- Floor of an octocopter's hub: arms, landing gear, payload frame and power board all fasten to it.
- Datum: hub centre, x forward. Arm lines every 45° from −22.5°. All screws are M3.
- Arm brackets, on each arm line: 163 mm out and 13 mm to either side, and 120 mm out.
- Columns: 89 mm out on each arm line; four more 123 mm out at 45°, 135° and so on.
- Gear beam: x ±8, y ±30 and ±68. Power board: ±50, ±21. Payload hangers: x ±44 and ±66, y ±96. Cable post: (−89, −15.5).
- Board sockets at (33, −4) and (33, −16) are plugged from below.
- Grommets for a 2 mm panel: 25 mm hole at (−106, −6); 12 mm at (−52, −70) and (102, −22).
- Each bracket pulls outward with 230 N.
- Arm stops hang past the edge 170 mm out.
- 2,000 a year.

The brief is a pattern of holes with modest loads in the plane of the plate, so I use flat sheet. The grommets set its thickness at 2 mm. Phenolic laminate is light and does not conduct under a power board. A router drills and cuts everything in one clamping, with no tool to pay for at 2,000 a year.

The outline is an octagon that falls back to 135 mm between the arms, with a 38 mm wide finger under each bracket out to 168.75 mm. That reaches the outer screws and stays clear of the arm stops. Across the two outer holes, 31.2 × 2 mm of finger is left, and 230 N gives about 4 MPa.

All screw holes are 3.4 mm. One 20 × 28 mm hatch serves both sockets. The inner corners between fingers have a 10 mm radius and the hatch 4 mm, which a 5 mm cutter follows easily.

CAD program (build123d, mm):

```python
"""Lower plate."""

from math import cos, radians, sin
from build123d import *

CUT = Mode.SUBTRACT
SIDES = (1, -1)


def polar(radius, angle):
    return radius * cos(radians(angle)), radius * sin(radians(angle))


def ring(radius, count, first=0):
    return [polar(radius, first + 360 * k / count) for k in range(count)]


CLEAR = {2.5: 2.9, 3: 3.4, 4: 4.5}
ARMS = 8
FIRST_ARM = -22.5
PLATE_T = 2
HUB_D, VALLEY, FINGER = 337.5, 135, 38
COLUMN_R = 89
COLUMNS = ring(COLUMN_R, ARMS, FIRST_ARM)
RIM_COLUMNS = ring(123, 4, 45)
BATTERY_GROMMET = (25, 19, 31)
LEAD_GROMMET = (12, 8, 16)
BATTERY_WAY, LAMP_WAY, RECEIVER_WAY = (-106, -6), (-52, -70), (102, -22)
TIE_POST = (-89, -15.5)  # the battery lead is tied to it
SOCKET_HATCH = (33, -10)
POWER_SCREWS = [(x * 50, y * 21) for x in SIDES for y in SIDES]
BRACKET_SCREWS = [(163, 13), (163, -13), (120, 0)]
TOP_WIDTH = 155
BEAM_SCREWS = [(x * 8, y) for x in SIDES for y in (-68, -30, 30, 68)]
CLIP_SCREW = 18.5
DAMPER_X = 88
HANGER_SCREWS = (-44, -22)


def hub_outline():
    with BuildSketch() as star:
        RegularPolygon(VALLEY, ARMS, major_radius=False, rotation=FIRST_ARM)
        with PolarLocations(HUB_D / 2 - 20, ARMS, FIRST_ARM):
            Rectangle(40, FINGER)
        corners = star.vertices().sort_by_distance((0, 0, 0))
        fillet(corners[:2 * ARMS], 10)
        fillet(star.vertices().sort_by_distance((0, 0, 0))[-2 * ARMS:], 3)
        with PolarLocations(0, ARMS, FIRST_ARM), Locations(*BRACKET_SCREWS):
            Circle(CLEAR[3] / 2, mode=CUT)
        with Locations(*COLUMNS, *RIM_COLUMNS):
            Circle(CLEAR[3] / 2, mode=CUT)
    return star.sketch


HANGER_TOPS = [(x * (DAMPER_X + dx), y * (TOP_WIDTH / 2 + CLIP_SCREW)) for y in SIDES for x in SIDES for dx in HANGER_SCREWS]

with BuildPart() as plate:
    with BuildSketch():
        add(hub_outline())
        with Locations(*BEAM_SCREWS, *POWER_SCREWS, *HANGER_TOPS, TIE_POST):
            Circle(CLEAR[3] / 2, mode=CUT)
        with Locations(SOCKET_HATCH):
            RectangleRounded(20, 28, 4, mode=CUT)
        with Locations(BATTERY_WAY):
            Circle(BATTERY_GROMMET[0] / 2, mode=CUT)
        with Locations(LAMP_WAY, RECEIVER_WAY):
            Circle(LEAD_GROMMET[0] / 2, mode=CUT)
    extrude(amount=PLATE_T)

result = plate.part
```
